Please design the fixed foot of a welding robot; we build 800 a year. Heights count from its underside, on the waist's axis.

Below is a steel plate with four M16 threads on a 260 mm square and two 10 mm dowels, 130 to each side and 85 forward. The waist reducer's fixed output sits at height 117: pilot 96, six M12 on 136. Its turning case is 188 across, and 222 from 155 up to the robot's disc at 175.

Under the disc a 14 mm pin circles at radius 119.5, down to height 135, starting in front. Stop it at 171.5° each way, through 5 mm pads; it can push with 6.3 kN. The robot tips with up to 1,600 Nm.

A 17 mm cable bundle rises on the axis. It comes from a 212 by 148 panel, 250 behind the axis and centred at height 82, with M5 screws at 0 and ±99 across, ±68 up. Under the reducer's seat, 95 behind the axis, the bundle's bracket takes two M5 screws, 28 and 42 to the right as seen from the front, and the earth lead takes one, 50 to the left.

The stop lug decides the material. It must take repeated blows without cracking, so I cast the base in ductile iron, with the lug grown into the drum's wall. One sand core forms the lower room and leaves through the open bottom and the panel's opening.

The drum is 288 mm across at the foot. Its upper well is about 257 mm across, which clears the pin's outer sweep of 253 by some 2 mm a side. The rim ends at 172, 3 mm under the disc. The lug is about 14 mm wide at its root and rises to 156, past the pin's lower end.

A 20 mm deck carries the reducer, screwed from below, with a 44 mm hole for the cables. Tipping is worst over a corner, where it puts 1,600/(1.414 × 0.26) = 4.4 kN on one foot bolt, little for M16 in a 23 mm foot. One dowel has a round hole. The other has a slot pointing at it, so casting and plate needn't agree exactly.

The part in build123d (millimetres):

```python
"""Base."""

import math
from dataclasses import dataclass
from functools import cache
from types import SimpleNamespace as Sizes
from build123d import *

RIGHT = (1, 0, 0)
BACK = (0, 1, 0)
FRONT = (0, -1, 0)
UP = (0, 0, 1)
DOWN = (0, 0, -1)
DRAFT = 1.5
STOCK = 3
LEAD_IN = 0.6
PITCH = {3: 0.5, 4: 0.7, 5: 0.8, 6: 1, 8: 1.25, 10: 1.5, 12: 1.75, 15: 1, 16: 2}
CLEAR = {3: 3.4, 4: 4.5, 5: 5.5, 6: 6.6, 8: 9, 10: 11, 12: 13.5, 16: 18}
SLOT_TRAVEL = 0.75  # of two dowels, the second stands in a slot that points at the first and leaves it so much room each way
NOTCH_W, NOTCH_DEPTH = 3, 1.5  # sync marks: at each axis two of them line up at zero, where the turn counters are set
FOOT_W, FOOT_T, FOOT_BOLTS = 304, 23, 260
DRUM_D, DRUM_H, BASE_WALL = 288, 172, 14
BOX_W, BOX_H, BOX_Y = 222, 160, 250  # connector box behind the drum
DECK_LOW, DECK_TOP = 97, 117
WELL_D = 260
STOP_R = 119.5
WAIST_LUG_W = 15
WAIST_LUG_TOP = 156
DISC_LOW = 175
RV_1 = Sizes(flange=222, body=188, pcd=206, screw=8, thick=20, back=10, out=DISC_LOW - DECK_TOP, carrier=168, out_pcd=136, out_screw=12, pilot=96, screws=12, out_screws=6)
BRACKET_FOOT = 40
BRACKET_HOLES = (18, 32)
PANEL_Z = 82


def facing(way, at=(0, 0, 0)):
    """The plane through a point that looks one way."""
    return Plane(at, x_dir=UP if way[0] and way[1] else BACK if way[0] else RIGHT, z_dir=way)


def toward(way, at=(0, 0, 0), turn=0):
    """The place of a piece whose own z axis points that way."""
    return facing(way, at).location * Rot(0, 0, turn)


def polar(r, angle):
    return r * math.cos(math.radians(angle)), r * math.sin(math.radians(angle))


def spots(way, at, points):
    return [tuple(facing(way, at).from_local_coords(p)) for p in points]


def ring(way, at, pcd, count, start=0):
    return spots(way, at, [polar(pcd / 2, start + 360 * k / count) for k in range(count)])


def grid(way, at, w, h):
    return spots(way, at, [(i * w / 2, j * h / 2) for i, j in ((-1, -1), (1, -1), (1, 1), (-1, 1))])


def rounded(corners):
    """A flat face through corners (u, v) or (u, v, radius)."""
    turns = []
    for before, corner, after in zip([corners[-1], *corners], corners, [*corners[1:], corners[0]]):
        here, r = Vector(corner[:2]), sum(corner[2:])
        a, b = (Vector(before[:2]) - here).normalized(), (Vector(after[:2]) - here).normalized()
        half = math.radians(a.get_angle(b)) / 2
        turns.append([here + a * r / math.tan(half), here + (a + b).normalized() * (r / math.sin(half) - r), here + b * r / math.tan(half)] if r else [here])
    edges = []
    for turn, following in zip(turns, [*turns[1:], turns[0]]):
        if len(turn) == 3:
            edges.append(Edge.make_three_point_arc(*turn))
        edges.append(Edge.make_line(turn[-1], following[0]))
    face = Face(Wire(edges))
    return face if face.normal_at().Z > 0 else rounded(corners[::-1])


def oblong(u0, u1, v0, v1, r=0):
    return rounded([(u0, v0, r), (u1, v0, r), (u1, v1, r), (u0, v1, r)])


def long_hole(width, u0, u1):
    """A slot between two centres on the u axis."""
    r = width / 2
    return Face(Wire([Edge.make_three_point_arc((u0, r), (u0 - r, 0), (u0, -r)), Edge.make_line((u0, -r), (u1, -r)),
                      Edge.make_three_point_arc((u1, -r), (u1 + r, 0), (u1, r)), Edge.make_line((u1, r), (u0, r))]))


def prism(plane, face, start, end):
    return Solid.extrude(plane.offset(start) * face, plane.z_dir * (end - start))


def drafted(plane, face, *heights, edge=0, draft=DRAFT):
    """A cast block that narrows from a parting plane to each height, with rounded edges there."""
    with BuildPart() as block:
        for height in heights:
            sketch = plane * face if height > 0 else Plane(plane.origin, plane.x_dir, -plane.z_dir) * Face(face.outer_wire().mirror(Plane.XZ))
            way = plane.z_dir * math.copysign(1, height)
            extrude(sketch if sketch.normal_at().dot(way) > 0 else -sketch, abs(height), taper=draft)
            if edge:
                fillet(block.faces().sort_by(Axis(plane.origin, way))[-1].edges(), edge)
    return block.part


def turned(profile, way=UP, at=(0, 0, 0)):
    """A body of revolution from points (diameter, height) or (diameter, height, radius)."""
    section = Plane.XZ * rounded([(p[0] / 2, *p[1:]) for p in profile])
    return toward(way, at) * Solid.revolve(section, 360, Axis.Z)


def rod(d, start, end, way=UP, at=(0, 0, 0)):
    return Solid.make_cylinder(d / 2, end - start, facing(way, at).offset(start))


def blend(part, body, r):
    """Adds a body to the piece being built, with a fillet where they meet."""
    before = part.part
    add(body)
    fillet(new_edges(before, body, combined=part.part), r)


@dataclass
class Cut:
    """A machined feature. It opens toward way at each point of at, and goes depth into the metal."""
    kind: str  # face, pocket, backface, bore, seat (a bore that fits), spot (a flat-bottomed drilling), slot (for a dowel), notch, drill, ream or tap
    name: str
    way: tuple
    at: list
    size: object  # a diameter; (width, height, corner radius) for a face or pocket; a slot's width; a notch's run (u, v)
    depth: float = 0
    above: float = 0  # metal that stands over the mouth
    cored: float = 0  # the hole that is there already
    through: bool = False
    lead: float = LEAD_IN

    @property
    def drilled(self):
        return self.depth + (0 if self.through else 3 * PITCH[self.size] if self.kind == "tap" else self.kind == "ream")

    @property
    def pilot(self):
        return self.size - PITCH[self.size] if self.kind == "tap" else round(self.size - 0.2, 1)

    def outline(self):
        w, h, r = self.size
        return oblong(-w / 2, w / 2, -h / 2, h / 2, r)

    def room(self, at):
        d, top, floor = self.size, self.above, -self.depth
        if self.kind in ("face", "pocket"):
            return prism(facing(self.way, at), self.outline(), floor, top)
        if self.kind == "slot":
            return prism(facing(self.way, at), long_hole(d, -SLOT_TRAVEL, SLOT_TRAVEL), floor, top)
        if self.kind == "notch":
            run = Vector(d)
            return prism(Plane(toward(self.way, at, math.degrees(math.atan2(run.Y, run.X)))), long_hole(NOTCH_W, 0, run.length), floor, top)
        wall = [(d, top), (d, floor)]
        if self.kind == "seat" and self.lead:
            wall = [(d + 2 * self.lead, 0), (d, -self.lead), (d, floor)]
        elif self.drilled > self.depth:
            wall += [(self.pilot, floor), (self.pilot, -self.drilled)]
        return turned([(0, wall[0][1]), *wall, (0, wall[-1][1])], self.way, at)


def machine(cuts):
    """Takes the machined features out of the piece being built."""
    for cut in cuts:
        add([cut.room(at) for at in cut.at], mode=Mode.SUBTRACT, clean=False)


def shifted(points, way, by):
    return [tuple(Vector(p) + Vector(way) * by) for p in points]


def sync_mark(way, centre, outer, inner, angle, above=0):
    """A notch in a face, from one radius in to another."""
    return Cut("notch", "sync mark", way, spots(way, centre, [polar(outer, angle)]), polar(inner - outer, angle), NOTCH_DEPTH, above)


def bracket_screws(place):
    return [tuple((place * Pos(x, 0, 0)).position) for x in BRACKET_HOLES]


FOOT_HOLES = grid(UP, (0, 0, 0), FOOT_BOLTS, FOOT_BOLTS)
LOCATORS = [(-FOOT_BOLTS / 2, -85, 0), (FOOT_BOLTS / 2, -85, 0)]
DECK_SCREWS = ring(DOWN, (0, 0, DECK_LOW), RV_1.out_pcd, RV_1.out_screws)
PANEL_HOLES = [(u, v) for u in (-99, 0, 99) for v in (-68, 68)]
BASE_BRACKET = toward(DOWN, (10, 95, DECK_LOW))
EARTH_AT, EARTH_WAY = (-50, 95, DECK_LOW), (0.6, -1, 0)
CABLE_WAY = Cut("bore", "cable way", UP, [(0, 0, DECK_TOP - 5)], 44, DECK_TOP - DECK_LOW, cored=36)  # drawn with a sharp lower edge, which is to be broken
BASE_CUTS = [
    Cut("face", "underside", DOWN, [(0, 50, 0)], (FOOT_W + 10, 420, 0), above=2 * STOCK),
    Cut("spot", "screw seats", DOWN, DECK_SCREWS, 22, above=STOCK),
    Cut("spot", "bracket and earth seats", DOWN, [tuple((BASE_BRACKET * Pos(BRACKET_FOOT / 2, 0)).position), *shifted([EARTH_AT], EARTH_WAY, 12)], 46, above=STOCK),
    Cut("drill", "foot bolts", DOWN, FOOT_HOLES, CLEAR[16], FOOT_T + 2, through=True),
    Cut("ream", "first locator", DOWN, LOCATORS[:1], 10, 14),
    Cut("slot", "second locator", DOWN, LOCATORS[1:], 10, 14),
    Cut("drill", "carrier screws", DOWN, DECK_SCREWS, CLEAR[12], DECK_TOP - DECK_LOW + STOCK, through=True),
    Cut("tap", "cable bracket and earth", DOWN, [*bracket_screws(BASE_BRACKET), EARTH_AT], 5, 10),
    Cut("face", "rim", UP, [(0, 0, DRUM_H)], (DRUM_D + 10, DRUM_D + 10, 0), above=STOCK),
    Cut("bore", "deck", UP, [(0, 0, DECK_TOP)], 180, above=STOCK, cored=36),
    Cut("seat", "carrier pilot", UP, [(0, 0, DECK_TOP)], RV_1.pilot, 5, cored=36),
    CABLE_WAY,
    Cut("spot", "washer seats", UP, shifted(FOOT_HOLES, UP, FOOT_T), 32, above=4),
    sync_mark(UP, (0, 0, DRUM_H), 148, 138, -90),
    Cut("face", "panel seat", BACK, [(0, BOX_Y, BOX_H / 2)], (BOX_W + 10, BOX_H + 10, 0), above=7),
]
DECK_FIXTURE = Cut("drill", "fixture holes", UP, ring(UP, (0, 0, DECK_TOP - 4), 216, 4, 45), 8, DECK_TOP - DECK_LOW, through=True)
PANEL_THREADS = Cut("tap", "panel screws", BACK, spots(FRONT, (0, BOX_Y, PANEL_Z), PANEL_HOLES), 5, 11)


@cache
def base_skin():
    parting, top = Plane.XY.offset(-STOCK), DRUM_H + STOCK
    with BuildPart() as skin:
        add(drafted(parting, oblong(-FOOT_W / 2, FOOT_W / 2, -FOOT_W / 2, FOOT_W / 2, 20), FOOT_T + STOCK + 2, edge=2))
        blend(skin, turned([(0, 0), (DRUM_D, 0), (DRUM_D - 7, top), (0, top)]), 4)
        add(drafted(parting, oblong(-BOX_W / 2, BOX_W / 2, 40, BOX_Y + 2 * STOCK, 11), BOX_H + STOCK, edge=5))
        add(drafted(parting, oblong(-31, 31, -DRUM_D / 2 - 4.5, -131, 6), top + STOCK, draft=1.1))  # pad of the rating plate
        well = turned([(0, DECK_TOP + STOCK), (172, DECK_TOP + STOCK), (176, DECK_TOP - 4, 3), (WELL_D - 4, DECK_TOP - 4, 5), (WELL_D, top + 1), (0, top + 1)])
        stop_lug = drafted(Plane.XY.offset(DECK_LOW), oblong(-WAIST_LUG_W / 2, WAIST_LUG_W / 2, STOP_R - 7.5, 138, 2), WAIST_LUG_TOP - DECK_LOW)
        add(well - stop_lug, mode=Mode.SUBTRACT)
    return skin.part


@cache
def base_room():
    half = BOX_W / 2 - BASE_WALL - 5
    with BuildPart() as room:
        add(prism(Plane.XZ, oblong(-half, half, 20, BOX_H - 16, 8), -BOX_Y - 12, -60))
        add(rod(DRUM_D - 4, DECK_LOW - STOCK, DRUM_H), mode=Mode.SUBTRACT)
        add(turned([(0, -10), (DRUM_D - 2 * BASE_WALL, -10), (DRUM_D - 2 * BASE_WALL - 4, DECK_LOW - STOCK, 5), (36, DECK_LOW - STOCK), (36, DECK_TOP + 8), (0, DECK_TOP + 8)]))
    return room.part


with BuildPart() as base:
    add(base_skin())
    add(base_room(), mode=Mode.SUBTRACT)
    machine([*BASE_CUTS, DECK_FIXTURE, PANEL_THREADS])

result = base.part
```
